One upright corner of a welded machine frame, which also carries the door. Ten a year, indoors. Datum: the post's axis at mid-height; z down, +x and +y into the machine.

- Lids close both ends, 1,660 mm apart. Each end needs an M12 thread on the axis, for a foot or a bolt.
- Pane and covers lie on the outer faces, 30 mm from the axis. M4 on the -x face at z 0, ±400, ±650, ±790; on the -y face at ±580, ±790.
- Two door hinges: M4 on the -y face at z ±330 and ±370. The door weighs 9 kg, its centre 630 mm from the hinge line.
- 60 mm square rails are welded to the +y face at z ±597, and a 40 x 20 threshold to the +x face at z 559.
- Cables run inside, through 25 mm grommets in the +x face at z ±645; M4 earth point in the same face at z -790. It and the seats round the cover screws must be bare metal, as they earth the covers.
- Load: up to half of a 195 kg machine.

A square tube gives flat faces for covers, a channel for cables and an easy weld to the rails. I take S235, 60 x 60 x 1.5 mm. Half the machine is 960 N on the 300 mm² left beside a grommet hole, about 3 MPa, so strength doesn't set the wall.

The open door pulls on its upper hinge with 9 x 9.81 x 630 / 700 = 80 N. A 1.5 mm wall holds only two turns of an M4 thread, so every M4 point is a 6 mm hole for a rivet nut, with a small countersink that lets its head lie flush under the covers.

The ends take bought M12 inserts, pressed in. Their rims are 4 mm high, so the tube is sawn to 1,652 mm. Two 25 mm holes take the grommets.

The tube is sawn, welded in, and only then drilled, because welding would shift holes made before. Powder coat follows, with the earth point and the seats round the cover screws masked, because paint would insulate them.

CAD program (FreeCAD, mm):

```python
"""Hinge post."""

import FreeCAD as App
import Part
from FreeCAD import Vector

LEAD_IN = 0.5
HEIGHT = 1080
BAY = 290
TUBE = 60
POST_WALL = 1.5
TUBE_R = 4
POST_TUBE = (TUBE, TUBE, POST_WALL, TUBE_R)
TOP = HEIGHT / 2 + BAY
INSERT_RIM = 4
POST_L = 2 * (TOP - INSERT_RIM)
PANE_PITCH = 400
SIDE_SCREW_Z, END_SCREW_Z = (650, 790), (580, 790)
RISER_Z, GROMMET, EARTH_Z = 645, 25, 790
FLUSH_NUT_D = 6
HINGE_Z = 350
HINGE_PITCH = 40
X, Y = Vector(1, 0, 0), Vector(0, 1, 0)


def rounded_bar(w, h, corner, length):
    bar = Part.makeBox(w, h, length, Vector(-w / 2, -h / 2, -length / 2))
    return bar.makeFillet(corner, [e for e in bar.Edges if e.BoundBox.ZLength > length / 2])


def hole(place, normal, d, depth):
    return Part.makeCylinder(d / 2, depth, place, -normal)


def lead_in(place, normal, d):
    return Part.makeCone(d / 2 + LEAD_IN, d / 2, LEAD_IN, place, -normal)


def both(values):
    return [s * v for v in values for s in (-1, 1)]


LEAF_Z = both([HINGE_Z - HINGE_PITCH / 2, HINGE_Z + HINGE_PITCH / 2])


def post_holes():
    """(place, normal, diameter); the post's outer faces look toward -x and -y. The smallest take flush M4 rivet nuts."""
    half, nut = TUBE / 2, FLUSH_NUT_D
    holes = [(Vector(-half, 0, z), -X, nut) for z in [0, *both([PANE_PITCH, *SIDE_SCREW_Z])]]
    holes += [(Vector(0, -half, z), -Y, nut) for z in both(END_SCREW_Z)]
    holes += [(Vector(half, 0, z), X, GROMMET) for z in both([RISER_Z])]
    holes += [(Vector(0, -half, z), -Y, nut) for z in LEAF_Z] + [(Vector(half, 0, -EARTH_Z), X, nut)]
    return holes


section = POST_TUBE
length = POST_L
holes = post_holes()

w, h, wall, corner = section
tube = rounded_bar(w, h, corner, length).cut(
    rounded_bar(w - 2 * wall, h - 2 * wall, corner - wall, length)
)
for place, normal, d in holes:
    tube = tube.cut(hole(place, normal, d, wall))
    if d == FLUSH_NUT_D:
        tube = tube.cut(lead_in(place, normal, d))

result = tube.removeSplitter()
Part.show(result)
```
